- Dark face screen of a toy robot. It hides the inside of the head and lets only the eyes shine through.
- Datum: middle of the face at eye height, mm.
- Head shells: they close above and below it. Ribs stop it at z +13.25 (x ±10) and z −17.85 (x ±4). Cheeks cover its ends from x 33.6 outward at eye height, 33.3 at the top; the head is 68.8 wide inside.
- Eye lens: lies against its back, curved at radius 88.5 about an upright axis. Each eye, at x ±18.2, has a raised green ring, 5.2 to 8.3 in radius and 1.6 high, broken by three 1.3 gaps at 90, 210 and 330 degrees. Inside the ring the lens is open to radius 4.9.
- Loads: a child's finger pressing on an eye; falls from 750 mm.
- Quantity: 60,000 a year.

The lens rings must show at the surface, so the screen needs real windows, and each pupil then hangs on three narrow bridges. That decides the material: black polycarbonate, which bends a long way before it cracks.

It is moulded 1.5 mm thick and curved at radius 90, so its back lies flat on the lens and the green rings come level with its front to 0.1 mm. The windows run from 5.1 to 8.4 mm in radius, 0.1 mm clear of the rings. The bridges are 1.1 mm wide. They lie on the lens along their length, so it backs them up when a finger presses the pupil.

At 67.8 mm wide it reaches 0.3 to 0.6 mm behind each cheek. It is 31 mm high and has 0.05 mm to the ribs below and 0.16 mm to those above, where its top edge slopes, so it needs no screws or glue.

The model, in CadQuery:

```python
"""Visor, in the robot's coordinates: x across, -y ahead, z up. The brief's datum lies at (0, -31, 144)."""

import cadquery as cq

HEAD_SEAM = 144
VISOR_Y, VISOR_R, VISOR_T, VISOR_HALF, VISOR_Z = -31, 90, 1.5, 33.9, (126.2, 157.2)
EYE_X = 18.2
EYE_R = 8.3
PUPIL_R = 5.2


def both(half):
    """A symmetric outline from its right half."""
    return half + [(-x, z) for x, z in reversed(half) if x]


def visor_form():
    drum = (
        cq.Workplane("XY", origin=(0, VISOR_Y + VISOR_R, 100))
        .circle(VISOR_R)
        .circle(VISOR_R - VISOR_T)
        .extrude(80)
    )
    edge = both([(6, VISOR_Z[0]), (20, 127.6), (VISOR_HALF - 3.5, 130.8), (VISOR_HALF, 133), (VISOR_HALF, VISOR_Z[1] - 0.4), (0, VISOR_Z[1])])
    return drum.intersect(cq.Workplane("XZ", origin=(0, -15, 0)).polyline(edge).close().extrude(25))


def eye_ring(x, grow):
    """Three arcs round a pupil."""
    plane = cq.Workplane("XZ", origin=(x, -20, HEAD_SEAM))
    spokes = plane.polarArray(EYE_R - 1.5, 90, 360, 3).rect(6, 1.3 - 2 * grow).extrude(15)
    return plane.circle(EYE_R + grow).circle(PUPIL_R - grow).extrude(15).cut(spokes)


visor = visor_form().cut(eye_ring(-EYE_X, 0.1)).cut(eye_ring(EYE_X, 0.1))

result = visor
```
